This part joins the propeller, the shaft and the magnet ring of a drone's outrunner motor. Heights count down from its top face, on which the propeller's hub sits.

The hub has four M5 screws on a 25 mm square, and two bolt tips reach 2.4 mm below the face at ±38 mm. The shaft is 18 mm where it passes through, with a 22 mm head on the top face. The magnet ring, 138 mm outside and 132 mm inside, has its upper edge 10 mm down. The magnets inside it begin 14.5 mm down. Fixed windings reach up to 10 mm down between radii of 44 and 58 mm. The bearing tower reaches 9.5 mm down, has a radius of 23 mm and a 30 mm opening, and a spring washer 22.5 mm across waits in it 11.2 mm down.

The part passes 25 N m and 400 N of lift at up to 2,600 rpm, and the windings need cooling air. Four motors an aircraft make 1,600 a year.

Everything must run true to the shaft, so I turn the lid from 6061-T6: shaft bore, spigot for the magnet ring and hub face. Slots and holes are machined afterwards, and it is anodised.

The disc is 3 mm thick. A boss of 25 mm radius is 8 mm thick for the hub's M5 threads and clears the tower by 1.5 mm. A neck of 11.5 mm radius goes on into the tower and presses the spring washer. Lift pushes the lid against the shaft's head, so it doesn't hang on the press fit alone.

Fourteen slots, 19 mm wide, open the rim under the disc and fling air out as it turns. The posts between them are about 10.6 mm wide. At a radius of 66 mm, 25 N m puts only 27 N on each. Two 9 mm holes clear the bolt tips.

CAD program (build123d, mm):

```python
"""Rotor lid. Its slotted rim pumps air through the stator. Z points up, and the top face lies at Z = 46."""

import math
from collections import namedtuple
from build123d import *

BELL_D = 138
BELL_SEAM = 36
BELL_TOP = 46
IRON_BORE = 132
STACK = (7, 32)
BEARING_W = 10
BEARING_Z = (3, 24)
WAVE_T = 0.8
SHAFT_SEAT = 18
VENTS, VENT_W, LID_T = 14, 19, 3
HUB_R = 25
PIVOT_R = 38
HUB_SCREWS = [(x, y) for x in (-12.5, 12.5) for y in (-12.5, 12.5)]
PITCH = {3: 0.5, 4: 0.7, 5: 0.8, 6: 1, 8: 1.25, 10: 1.5, 14: 1.5, 16: 2, 33: 2}
DOWN = Vector(0, 0, -1)
Bore = namedtuple("Bore", "at along d depth kind", defaults=("through",))


def sin(angle):
    return math.sin(math.radians(angle))


def tan(angle):
    return math.tan(math.radians(angle))


def rounded(points, closed=True):
    """Lines through the points, with an arc at each point that has a radius as its third number."""
    spots, corners = [Vector(*p[:2]) for p in points], []
    for k, p in enumerate(points):
        here = spots[k]
        if len(p) < 3:
            corners.append([here])
            continue
        back, on = (spots[k - 1] - here).normalized(), (spots[(k + 1) % len(spots)] - here).normalized()
        half = back.get_angle(on) / 2
        run = p[2] / tan(half)
        corners.append([here + back * run, here + (back + on).normalized() * (p[2] / sin(half) - p[2]), here + on * run])
    edges = []
    for corner, following in zip(corners, corners[1:] + [corners[0] if closed else None]):
        if len(corner) == 3:
            edges.append(Edge.make_three_point_arc(*corner))
        if following and (following[0] - corner[-1]).length > 1e-6:
            edges.append(Edge.make_line(corner[-1], following[0]))
    return Wire(edges)


def outline(points, plane=Plane.XY):
    anticlockwise = sum(a[0] * b[1] - a[1] * b[0] for a, b in zip(points, [*points[1:], points[0]])) > 0
    with BuildSketch(plane) as sketch:
        add(Face(rounded(points if anticlockwise else points[::-1])))
    return sketch.sketch


def turned(profile, at=Plane.XY, mode=Mode.ADD):
    """Revolves (radius, height) points about a plane's normal."""
    return revolve(outline(profile, Plane(at.origin, at.x_dir, -at.y_dir)), Axis(at.origin, at.z_dir), mode=mode)


def drill(bores, points=True, point=140):
    """Cuts a table of holes. A blind thread's core runs three pitches further, and ends in the drill's point."""
    for hole in bores:
        r, end = hole.d / 2, hole.depth
        profile = [(0, -0.5), (r, -0.5), (r, end)]
        if hole.kind == "lead":
            profile[1] = (r + end + 0.5, -0.5)
        if points and hole.kind in ("tap", "blind", "blind ream"):
            if hole.kind == "tap":
                r, end = r - PITCH[hole.d] / 2, end + 3 * PITCH[hole.d]
            if hole.kind == "blind ream":
                r, end = r - 0.1, end + 0.5
            profile += [(r, hole.depth), (r, end)] * (hole.kind != "blind")
            end += r / tan(point / 2)
        turned([*profile, (0, end)], Plane(Vector(hole.at), z_dir=hole.along), Mode.SUBTRACT)


TOWER_TOP = BEARING_Z[1] + BEARING_W
LID_PILOT = IRON_BORE / 2 - 0.03
ROTOR_LID = [(SHAFT_SEAT / 2, TOWER_TOP + WAVE_T), (11.5, TOWER_TOP + WAVE_T), (11.5, 38), (HUB_R, 38), (HUB_R, BELL_TOP - LID_T), (LID_PILOT - 3, BELL_TOP - LID_T), (LID_PILOT - 3, STACK[1]), (LID_PILOT - 0.4, STACK[1]),
             (LID_PILOT, STACK[1] + 0.4), (LID_PILOT, BELL_SEAM), (BELL_D / 2, BELL_SEAM), (BELL_D / 2, BELL_TOP - 2), (BELL_D / 2 - 2, BELL_TOP), (SHAFT_SEAT / 2 + 0.4, BELL_TOP), (SHAFT_SEAT / 2, BELL_TOP - 0.4)]
LID_BORES = [*[Bore((x, y, BELL_TOP), DOWN, 5, 9, "tap through") for x, y in HUB_SCREWS], *[Bore((x, 0, BELL_TOP), DOWN, 9, 5) for x in (-PIVOT_R, PIVOT_R)]]
VENT_TOP = BELL_TOP - LID_T

with BuildPart() as lid:
    turned(ROTOR_LID)
    with BuildSketch(Plane.XY.offset(STACK[1])):
        with PolarLocations(IRON_BORE / 2, VENTS):
            Rectangle(12, VENT_W)
    extrude(amount=VENT_TOP - STACK[1], mode=Mode.SUBTRACT)
    drill(LID_BORES)

result = lid.part
```
